A patrol robot's 25.9 V battery has a 150 A and a 15 A fuse in a recess in its end face, and a removable lid must keep fingers and tools off their live tabs. The recess is 96 mm long, 20 high and 16 deep, and the fuses stay at least 4 mm below the face. Two M4 threads lie on its centre line, 53 mm to each side of the middle. The handle's plate begins 14.5 mm below that line, the battery's top edge is 16 mm above it, and a plug stands 83 mm to one side. A blown fuse may spit sparks, and some spray reaches the face. Fifty lids a year are needed.

The lid lies close to a 150 A fuse, so it has to insulate and must not go on burning. ABS of flammability class V0 does both. A flat plate is enough, since the fuses end below the face; at 50 a year it is cut from 2 mm sheet on the router, with no mould.

It measures 116 × 24 mm with 3 mm corners. That laps the recess by 10 mm at each end, where the two 4.5 mm screw holes sit, and by 2 mm above and below. Half its height is 12 mm, so it clears the handle's plate by 2.5 mm and stays below the battery's top edge.

The joint is flat on flat without a gasket. It turns spray aside but is not watertight, which remains a weak point in heavy rain.

CAD program (CadQuery, mm):

```python
"""Fuse cover."""

import cadquery as cq

CLEAR = {3: 3.4, 4: 4.5, 5: 5.5, 6: 6.6, 8: 9}
FUSE_BAY_L = 96
FUSE_BAY_W = 20
FUSE_COVER_T = 2
FUSE_COVER_SCREWS = [(side * (FUSE_BAY_L / 2 + 5), 0) for side in (-1, 1)]

cover = (
    cq.Workplane("XY")
    .rect(FUSE_BAY_L + 20, FUSE_BAY_W + 4)
    .extrude(FUSE_COVER_T)
    .edges("|Z")
    .fillet(3)
    .faces(">Z")
    .workplane(origin=(0, 0, FUSE_COVER_T))
    .pushPoints(FUSE_COVER_SCREWS)
    .hole(CLEAR[4])
)

result = cover
```
